Close a fingertip sensor from behind with a glossy black body that looks like a fingernail from below. Datum: root y = 0, nose toward -y, touch side +z.

- Pad: 18 x 26 mm from y -0.7, nose radius 8, heel 5. Its rubber lips, 1.0 mm thick and 2.1 wide including the pad's 1.2 mm walls, lie under a metal flange at z -1. Squeeze them by a fifth without pushing the pad up.
- Circuit board: 13.3 x 21.3 mm, underside z -7.6, held against the frame above. Parts up to 1.9 mm hang under it from the heel to y -19.
- Frame: M1.6 threads at (±3.4, -21.7), from z -6.8 up.
- Finger's peg: 6 x 3 mm through the rear, axis z -4.3, locked by a countersunk M2 screw from below at y -9.
- Cable plug: 4.6 x 1.4 mm at z -8.5, pulled out rearward by hand.

Room: 22 mm wide, 33 long, down to z -13. Make 20 a year.

Two fits count here, the lips' squeeze and the board's seat, so I mill both in one set-up from 6061. The outside is lacquered gloss black.

The recess floor lies at z -1.8, so lips of 1.0 mm are pressed to 0.8. A groove 1.2 mm wide and 0.4 deep under the pad's walls takes the rubber that gives way, which would otherwise lift the pad. It stops short of the heel, where the peg's window lies below.

The board rests on a shelf toward the nose and on a boss round the M2 screw. Between them the floor drops to z -9.7, which leaves 2.1 mm for the parts and 1 mm of metal below, a little less along the rounded edges.

Two counterbores sink the M1.6 heads and a countersink the M2 head. In the rear wall, a window 0.2 mm larger all round passes the peg, and an open bay 8 mm wide lets fingernails reach the plug.

The body is 19.4 mm wide and tapers to a square end at y -29.5, like a nail. Its back edges are rounded to 4 mm, except at the heel.

The model, in FreeCAD:

```python
"""Back cover."""

import math
import FreeCAD as App
import Part
from FreeCAD import Vector

PAD_W = 18
PAD_L = 26
PAD_NOSE_R = 8
PAD_HEEL_R = 5
RIM, RIM_Z, LEDGE_Z = 0.7, 0.8, -4.5  # back cover: its rim round the pad, and the ledge of its nail
COVER_HEEL_R, NAIL_TAPER, NAIL_END, NAIL_R = 4, 38, -29.5, 4.5
BACK_Z, BACK_R = -10.7, 4  # its rounded back
SKIN, ELECTRODE = 0.7, 0.5  # the pad's two rubber caps, one inside the other
LIP_T, LIP_INSET = 0.5, 2.1  # skin and electrode each end in a lip that hooks in under the metal flange
LIP_SQUEEZE, LIP_LEAD_IN = 0.2, 0.3  # the screwed cover squeezes both lips against the flange by a fifth; its recess has the skin's own outline
BULGE_DEPTH = 0.4  # a groove under the caps' walls takes the rubber that the lips give up, so that it doesn't lift the pad
BOARD_T = 0.8
FLANGE_T = 1
SEAT_Z = -6.8
PEG_W = 6
PEG_H = 3
PEG_Z = -4.3
LOCK_Y = -9
LOCK_HOLE = 2.4
LOCK_HEAD = 4.5
LOCK_BOSS_D = 3.6
COVER_SCREWS = [(-3.4, -21.7), (3.4, -21.7)]
COVER_HOLE = 1.8
COUNTERBORE_D, COUNTERBORE_DEPTH = 3.3, 2.2
FLOOR_T, SHELF_Y = 1, -19.2  # inside of the back cover
CORNER_R, BREAK = 1.3, 0.3  # milled inside corners; lead-in chamfers
WINDOW_PLAY = 0.2
BREAK_THROUGH = 0.4
HEEL_MOUTH_Y = -3.7
BAY_W, BAY_Z = 8, -7.2  # an open bay in the cover's heel, in which the plug is gripped
RUBBER = SKIN + ELECTRODE
ROOM_W, ROOM_Y = PAD_W - 2 * LIP_INSET, -RIM - LIP_INSET  # the room in the cover, and its rear wall
PEG_WINDOW = (PEG_W + 2 * WINDOW_PLAY, PEG_H + 2 * WINDOW_PLAY)
LIP_Z = -FLANGE_T - 2 * LIP_T
RECESS_Z = LIP_Z + LIP_SQUEEZE
SHELF_Z = SEAT_Z - BOARD_T
COVER_W = PAD_W + 2 * RIM


def facing_front(y, z=0):
    """A placement across the y axis that looks toward -y; its own y is up."""
    return App.Placement(Vector(0, y, z), App.Rotation(Vector(1, 0, 0), 90))


def line(a, b):
    return Part.LineSegment(a, b).toShape()


def arc(a, b, c):
    return Part.Arc(a, b, c).toShape()


def rounded(corners):
    """A polygon in XY, from its corners (x, y, radius) counterclockwise."""
    points = [Vector(x, y, 0) for x, y, r in corners]
    bends = []
    for i, (x, y, r) in enumerate(corners):
        p = points[i]
        back = (points[i - 1] - p).normalize()
        ahead = (points[(i + 1) % len(points)] - p).normalize()
        half = back.getAngle(ahead) / 2
        reach = r / math.tan(half)
        middle = p + (back + ahead).normalize() * (r / math.sin(half) - r)
        bends.append((p + back * reach, middle, p + ahead * reach))
    edges = []
    for i, bend in enumerate(bends):
        edges.append(line(bends[i - 1][2], bend[0]))
        if corners[i][2]:
            edges.append(arc(*bend))
    return Part.Face(Part.Wire(edges))


def slab(plan, bottom, top):
    """A plan extruded from one height to another."""
    return plan.translated(Vector(0, 0, bottom)).extrude(Vector(0, 0, top - bottom))


def inner_edges(face):
    outer = face.OuterWire
    return [e for w in face.Wires if not w.isSame(outer) for e in w.Edges]


def round_nosed(width, heel_y, nose_y, heel_r, nose_r):
    """A plan along -y with one radius at the heel and another at the nose."""
    half = width / 2
    return rounded([(-half, nose_y, nose_r), (half, nose_y, nose_r), (half, heel_y, heel_r), (-half, heel_y, heel_r)])


def pad_plan(inset=0.0):
    return round_nosed(PAD_W - 2 * inset, -RIM - inset, -RIM - PAD_L + inset, PAD_HEEL_R - inset, PAD_NOSE_R - inset)


def cover_plan():
    return round_nosed(COVER_W, 0, -PAD_L - 2 * RIM, COVER_HEEL_R, PAD_NOSE_R + RIM)


def nail_plan(heel_r=0):
    """The cover's lower part, which tapers on past the nose to a square end, like a fingernail."""
    taper, shoulder_r = math.radians(NAIL_TAPER), PAD_NOSE_R + RIM
    shoulder = -PAD_L - 2 * RIM + shoulder_r * (1 - math.tan(taper / 2))
    half = COVER_W / 2
    end = half - (shoulder - NAIL_END) * math.tan(taper)
    return rounded([
        (-end, NAIL_END, NAIL_R),
        (end, NAIL_END, NAIL_R),
        (half, shoulder, shoulder_r),
        (half, 0, heel_r),
        (-half, 0, heel_r),
        (-half, shoulder, shoulder_r),
    ])


def floor_plan():
    return round_nosed(ROOM_W, ROOM_Y, SHELF_Y, PAD_HEEL_R - LIP_INSET, CORNER_R)


def bulge_plan():
    """The groove under the caps' walls. It ends on each side of the heel, where the peg's window lies below."""
    edges = []
    for inset in (0, RUBBER):
        edges += sorted(pad_plan(inset).Edges, key=lambda e: e.CenterOfMass.y)[:-1]
    x, r = PAD_W / 2 - PAD_HEEL_R, RUBBER / 2
    for side in (-1, 1):
        edges.append(arc(Vector(side * x, -RIM, 0), Vector(side * (x - r), -RIM - r, 0), Vector(side * x, -RIM - RUBBER, 0)))
    return Part.Face(Part.Wire(Part.sortEdges(edges)[0]))


def peg_plan():
    """A slot with round ends."""
    r = PEG_WINDOW[1] / 2
    x = PEG_WINDOW[0] / 2 - r
    return Part.Face(Part.Wire([
        line(Vector(-x, -r, 0), Vector(x, -r, 0)),
        arc(Vector(x, -r, 0), Vector(x + r, 0, 0), Vector(x, r, 0)),
        line(Vector(x, r, 0), Vector(-x, r, 0)),
        arc(Vector(-x, r, 0), Vector(-x - r, 0, 0), Vector(-x, -r, 0)),
    ]))


def bay_plan():
    """Seen from the rear; it runs out through the cover's back."""
    return round_nosed(BAY_W, 0, BACK_Z - BAY_Z - CORNER_R - BREAK_THROUGH, CORNER_R, CORNER_R)


cover = slab(nail_plan(), BACK_Z, LEDGE_Z)
back_edges = [e for e in cover.Edges if e.CenterOfMass.z < BACK_Z + 0.01 and e.CenterOfMass.y < -0.01]
cover = cover.makeFillet(BACK_R, back_edges)
cover = cover.common(slab(nail_plan(COVER_HEEL_R), BACK_Z, 0))
cover = cover.fuse(slab(cover_plan(), LEDGE_Z, RIM_Z)).removeSplitter()

# The floor of the recess clamps the pad's lips under the metal flange, and is grooved outside it
cover = cover.cut(slab(pad_plan(), RECESS_Z, RIM_Z)).removeSplitter()
top = max(cover.Faces, key=lambda f: f.CenterOfMass.z)
cover = cover.makeChamfer(LIP_LEAD_IN, inner_edges(top))
cover = cover.cut(slab(bulge_plan(), RECESS_Z - BULGE_DEPTH, RECESS_Z)).removeSplitter()

# Room for the controller board, which lies on a shelf and a boss
cover = cover.cut(slab(pad_plan(LIP_INSET), SHELF_Z, RECESS_Z))
floor_z = BACK_Z + FLOOR_T
boss = Part.makeCylinder(LOCK_BOSS_D / 2, SHELF_Z - floor_z, Vector(0, LOCK_Y, floor_z))
cover = cover.cut(slab(floor_plan(), floor_z, SHELF_Z).cut(boss)).removeSplitter()
for x, y in COVER_SCREWS:
    cover = cover.cut(Part.makeCylinder(COVER_HOLE / 2, SHELF_Z - BACK_Z, Vector(x, y, BACK_Z)))
    cover = cover.cut(Part.makeCylinder(COUNTERBORE_D / 2, COUNTERBORE_DEPTH, Vector(x, y, BACK_Z)))
lock = Vector(0, LOCK_Y, BACK_Z)
cover = cover.cut(Part.makeCylinder(LOCK_HOLE / 2, SHELF_Z - BACK_Z, lock))
cover = cover.cut(Part.makeCone(LOCK_HEAD / 2, LOCK_HOLE / 2, (LOCK_HEAD - LOCK_HOLE) / 2, lock))

# Ways through the rear wall for the peg, with a lead-in, and for the plug
peg = slab(peg_plan(), 0, BREAK_THROUGH - ROOM_Y).transformed(facing_front(0, PEG_Z).toMatrix())
cover = cover.cut(peg).removeSplitter()
rear = max(cover.Faces, key=lambda f: f.CenterOfMass.y)
cover = cover.makeChamfer(BREAK, inner_edges(rear))
bay = slab(bay_plan(), 0, -HEEL_MOUTH_Y).transformed(facing_front(0, BAY_Z).toMatrix())
cover = cover.cut(bay).removeSplitter()

result = cover
Part.show(result)
```
